In a walking toy, this shaft joins two plastic cranks that drive the legs half a turn apart. Take its middle as datum. The cranks' inner ends lie 10.5 mm to either side and their bores may run out to 21.5 mm; their 7 mm journals turn in bearings centred at 12.2 mm. Between the cranks the shaft carries a clutch dog, which must turn with it, a gear that runs loose, and a coil spring of 4.2 mm inside diameter. A push on the feet puts up to 81 N on each crank pin, 25.5 mm from the middle, and the clutch slips at 0.12 N m. The yearly need is 100,000, at toy prices.

Bending decides the diameter. The pin stands 13.3 mm outside its bearing, so 81 N gives 1,080 N mm. A 4 mm shaft with a flat has a section modulus of about 5.2 mm³, which makes 210 MPa; that suits cold-worked low-carbon steel. The spring's bore allows nothing thicker.

One flat, 1.5 mm from the axis, runs the full length. It turns both cranks and the dog and sets the cranks exactly opposed, with no pins or splines to align. The loose gear still runs on the remaining round.

The length is 43 mm, so each crank takes in 11 mm of it and bottoms on the shaft's end, which fixes the end float without a gauge. The piece is cut from wire, and its ends are pointed and the flat formed in one blow, with no machining.

CAD program (CadQuery, mm):

```python
"""Crankshaft. It runs along z from one end at z = 0, so its middle, the brief's datum, lies at z = 21.5; the flat faces +x."""

import cadquery as cq

CRANKSHAFT_D = 4
CRANK_FLAT = 1.5
CRANK_DISC_X = 21.5
CRANKSHAFT_L = 2 * CRANK_DISC_X

shaft = (
    cq.Workplane("XY")
    .circle(CRANKSHAFT_D / 2)
    .extrude(CRANKSHAFT_L)
    .faces("<Z or >Z")
    .edges()
    .chamfer(CRANKSHAFT_D / 10)
)
flat = (
    cq.Workplane("XY")
    .moveTo(CRANK_FLAT, -5)
    .lineTo(5, -5)
    .lineTo(5, 5)
    .lineTo(CRANK_FLAT, 5)
    .close()
    .extrude(CRANKSHAFT_L)
)

result = shaft.cut(flat)
```
